Keep walls off the propeller of one rotor on an indoor quadcopter. Datum: the motor axis at the arm's underside, x outward along the arm.

The arm ends in a flat pad, 27 mm round and 5 mm thick. Four M3 motor screws come up through it on a 19 mm circle, at 45° to the arm. A leg fitting fills the arm's underside inboard of x = -21.7 mm. From it a 7 mm leg runs down and outward, 30° off the vertical, and crosses the motor axis 70 mm below the datum. The blades sweep 203 mm in diameter, and nothing of them is lower than 26 mm above the datum.

The four motors stand in a square of 219 mm, and each guard should join its neighbours on the aircraft's centre lines. One shape must serve all four corners. Stay within 145 mm of the motor axis.

A wall met at 1 m/s leaves 0.54 J for this guard and must not reach the blades. Halls may be damp. Volume: 800 a year.

At 800 a year one mould pays, and glass-filled nylon gives a rim that springs back. The rim has a radius of 130 mm, about 28 mm outside the blade tips. It is 11 mm high and, with 1° of draft, 2.5 to 3.3 mm thick. I estimate 3 N/mm for a damp rim midway between spokes, so 0.54 J moves it 19 mm at 57 N; this is to be tested.

Three spokes, at 0 and ±72°, stay clear of the arm and leg. The hub is 33 mm across, cored to a 2.2 mm wall and a 3 mm seat. Its 5 mm holes take metal sleeves, so that the motor screws don't clamp on nylon.

The two rim ends differ: one is a 3.5 mm tab, the other a 7.5 mm boss with a pilot hole. Each tab laps under the next guard's boss and takes one screw from below. The parting follows the underside of spokes and rim, so the step in the rim needs no slides.

The part in CadQuery (millimetres):

```python
"""Guard. The origin lies on the motor's axis, 10 mm below the arm's underside; x runs outward along the arm, z up."""

import math
import cadquery as cq


def sin(degrees):
    return math.sin(math.radians(degrees))


def cos(degrees):
    return math.cos(math.radians(degrees))


M3_CLEAR = 3.4
LIMITER_D, LIMITER_L = 5, 3  # the metal sleeve round each motor screw
PILOT_29 = 2.4
WHEELBASE = 310
MOTOR_R = WHEELBASE / 2
MOTOR_PCD, MOTOR_RELIEF = 19, 10  # four M3 on a 19 mm circle, the base of a 28 mm outrunner
DRAFT, SHUT_OFF = 1, 5
GUARD_R, SPOKE_ANGLE = 130, 72
GUARD_HUB_D, GUARD_HUB_H, GUARD_HUB_WALL, GUARD_SEAT = 33, 10, 2.2, LIMITER_L
RIM_Z, RIM_H, RIM_T, RIM_DROP = 19.5, 11, 3.3, 9.5
RIM_RAMP, RIM_BLEND = (30, 12), 18
RIM_R = GUARD_R - RIM_T / 2
SPOKE_W = (3.4, 2.8)  # at hub and rim, 1 mm below the origin; draft leaves 1.8 to 2.1 at the rim
SPOKE_UNDER = [(18, 0), (80, 8), (124, RIM_Z)]  # radius, height
SPOKE_OVER = [(12, 9), (80, 16), (GUARD_R, 28)]
LAP_D, LAP_T, LAP_RELIEF = 8, 3.5, 10.6
LAP_Z = RIM_Z - RIM_DROP
LAP_R = MOTOR_R * cos(45) + math.sqrt(RIM_R ** 2 - (MOTOR_R * sin(45)) ** 2)
LAP_X, LAP_Y = LAP_R * cos(45) - MOTOR_R, LAP_R * sin(45)


def under_spoke(curve):
    """All that lies under a spoke's curve, revolved about the motor's axis."""
    start, middle, end = curve
    return (
        cq.Workplane("XZ")
        .moveTo(*start)
        .threePointArc(middle, end)
        .lineTo(3 * GUARD_R, end[1])
        .lineTo(3 * GUARD_R, -40)
        .lineTo(0, -40)
        .lineTo(0, start[1])
        .close()
        .revolve(360, (0, 0, 0), (0, 1, 0))
        .rotate((0, 0, 0), (0, 0, 1), 180)  # keeps the seam clear of the spokes
    )


def under_rim(height, shift=0):
    """All that lies under an edge of the rim, seen from the side."""
    high, low = (x + shift for x in RIM_RAMP)
    ramp = cq.selectors.BoxSelector((low - 1, -1, height - RIM_DROP - 1), (high + 1, 1, height + 1))
    return (
        cq.Workplane("XZ")
        .polyline([(2 * GUARD_R, height), (high, height), (low, height - RIM_DROP),
                   (-GUARD_R, height - RIM_DROP), (-GUARD_R, -50), (2 * GUARD_R, -50)])
        .close()
        .extrude(2 * GUARD_R, both=True)
        .edges("|Y")
        .edges(ramp)
        .fillet(RIM_BLEND)
    )


def guard_parting():
    """The room under the guard; its top is the mould's parting."""
    return under_spoke(SPOKE_UNDER).intersect(under_rim(RIM_Z))


def guard_body():
    """Hub, spokes, rim and laps, carried on down past the parting."""
    foot, top = LAP_Z - 1, RIM_Z + RIM_H + 1
    lean, span = (top - foot) * sin(DRAFT), math.degrees(math.atan2(LAP_Y, LAP_X))
    body = (
        cq.Workplane("XZ")
        .polyline([(GUARD_R - RIM_T, foot), (GUARD_R, foot), (GUARD_R - lean, top), (GUARD_R - RIM_T + lean, top)])
        .close()
        .revolve(2 * span, (0, 0, 0), (0, 1, 0))
        .rotate((0, 0, 0), (0, 0, 1), -span)
    )
    for y in (LAP_Y, -LAP_Y):
        body = body.union(cq.Solid.makeCone(LAP_D / 2, LAP_D / 2 - lean, top - foot, cq.Vector(LAP_X, y, foot)))
    body = body.intersect(under_rim(RIM_Z + RIM_H, 3))
    body = body.cut(cq.Solid.makeCone(LAP_RELIEF / 2, LAP_RELIEF / 2 + RIM_H * sin(DRAFT), RIM_H,
                                      cq.Vector(LAP_X, LAP_Y, LAP_Z + LAP_T)))

    hub_end = GUARD_HUB_D / 2 - 2
    spoke = (
        cq.Workplane("XY", origin=(0, 0, -1))
        .polyline([(RIM_R, SPOKE_W[1] / 2), (hub_end, SPOKE_W[0] / 2),
                   (hub_end, -SPOKE_W[0] / 2), (RIM_R, -SPOKE_W[1] / 2)])
        .close()
        .extrude(top, taper=DRAFT)
        .intersect(under_spoke(SPOKE_OVER))
    )
    for angle in (-SPOKE_ANGLE, 0, SPOKE_ANGLE):
        body = body.union(spoke.rotate((0, 0, 0), (0, 0, 1), angle))

    return body.union(cq.Solid.makeCone(GUARD_HUB_D / 2, GUARD_HUB_D / 2 - GUARD_HUB_H * sin(DRAFT),
                                        GUARD_HUB_H + 1, cq.Vector(0, 0, -1)))


def guard_cores():
    """The hub's hollow, the motor's holes, and the holes and relief of the laps."""
    radius, depth = GUARD_HUB_D / 2 - GUARD_HUB_WALL, GUARD_HUB_H - GUARD_SEAT
    hub = (
        cq.Workplane("XY", origin=(0, 0, depth))
        .circle(MOTOR_RELIEF / 2)
        .polarArray(MOTOR_PCD / 2, 45, 360, 4)
        .circle(LIMITER_D / 2)
        .extrude(GUARD_SEAT)
        .union(cq.Solid.makeCone(radius, radius - depth * sin(DRAFT), depth + 2, cq.Vector(0, 0, -2)))
    )
    clearance = (
        cq.Workplane("XY", origin=(LAP_X, LAP_Y, LAP_Z + LAP_T))
        .circle(M3_CLEAR / 2)
        .extrude(-(LAP_T + 2))
    )
    pilot = (
        cq.Workplane("XY", origin=(LAP_X, -LAP_Y, LAP_Z + LAP_T))
        .circle(PILOT_29 / 2)
        .extrude(RIM_H - LAP_T)
        .union(cq.Solid.makeCone(LAP_RELIEF / 2 + (LAP_T + 2) * sin(SHUT_OFF), LAP_RELIEF / 2, LAP_T + 2,
                                 cq.Vector(LAP_X, -LAP_Y, LAP_Z - 2)))
    )
    return hub.union(clearance).union(pilot)


result = guard_body().cut(guard_parting()).cut(guard_cores())
```
